In a floor-standing 34 kVA transformer, the earth leads of core and shields end on the rear core clamp. Only the front clamp is strapped to the case. One conductor has to join the two clamps.

- Datum: the line through a 6.6 mm hole in each clamp, for an M6 bolt. Washers 12 mm across sit between the clamps.
- The inner faces of the clamps are bare steel there. They stand 111.4 to 112 mm apart, depending on how far the core is squeezed.
- The core is 28 mm above the datum, and a cross member is 50 mm below it. Nearby are an 18 mm insulated bolt (23 mm to one side, 19 mm higher) and an M6 bolt head (21 mm to the other, 10 mm higher).
- It carries an earth fault of 1.5 kA until the site's 60 A breaker clears.
- Indoor air.
- 400 a year.

A fault current has to cross from one clamp to the other below the core, so the bond is a U that hangs between them. It is cut by laser from 0.8 mm soft copper, folded and tinned; the tin keeps the contact faces from oxidising.

It is 25 mm wide, which leaves 2.7 mm to the bolt head beside it. The narrowest section, beside a 6.6 mm hole, is (25 − 6.6) × 0.8 = 14.7 mm². At 143 A√s/mm² for copper it withstands 1.5 kA for (143 × 14.7 / 1,500)² = 2.0 s. A 60 A breaker at 25 times its rating trips well before that.

The outer faces of the legs are 112 mm apart and lie flat on the clamps. If the clamps stand at 111.4 mm, each soft leg gives by 0.3 mm. The base lies 25 mm below the holes, so the 2 mm bends stay clear of the washers.

CAD program (FreeCAD, mm):

```python
"""Clamp bond."""

import math
import FreeCAD as App
import Part
from FreeCAD import Vector

CORNER_R = 3
STACK = 110
LINER_T = 1
CLAMP_Y = STACK / 2 + LINER_T  # inner face of a clamp
STRAP_W = 25
STRAP_T = 0.8
BOND_DROP = 25
BOND_R = 2
CLEAR = {6: 6.6, 8: 9, 10: 11}


def bend_block(inset, radius):
    """Block as wide as the strap, inset from the outside of the bond, with its two lower edges rounded."""
    end = STRAP_W / 2
    y = CLAMP_Y - inset
    bottom = inset - BOND_DROP
    block = Part.makeBox(STRAP_W, 2 * y, end - bottom, Vector(-end, -y, bottom))
    bends = [e for e in block.Edges if abs(e.CenterOfMass.x) < 1e-6 and e.CenterOfMass.z < 0]
    return block.makeFillet(radius, bends)


def free_corners(plate, t):
    """The four corner edges of a folded plate that has no holes yet."""
    return [e for e in plate.Edges if math.isclose(e.Length, t, abs_tol=1e-6)]


def make_clamp_bond():
    """Earths the rear lower clamp to the front one, which has the strap. Origin midway between its holes."""
    bond = bend_block(0, BOND_R + STRAP_T).cut(bend_block(STRAP_T, BOND_R))
    bond = bond.makeFillet(CORNER_R, free_corners(bond, STRAP_T))
    holes = Part.makeCylinder(CLEAR[6] / 2, 2 * CLAMP_Y + 2, Vector(0, -CLAMP_Y - 1, 0), Vector(0, 1, 0))
    return bond.cut(holes)


result = make_clamp_bond()
Part.show(result)
```
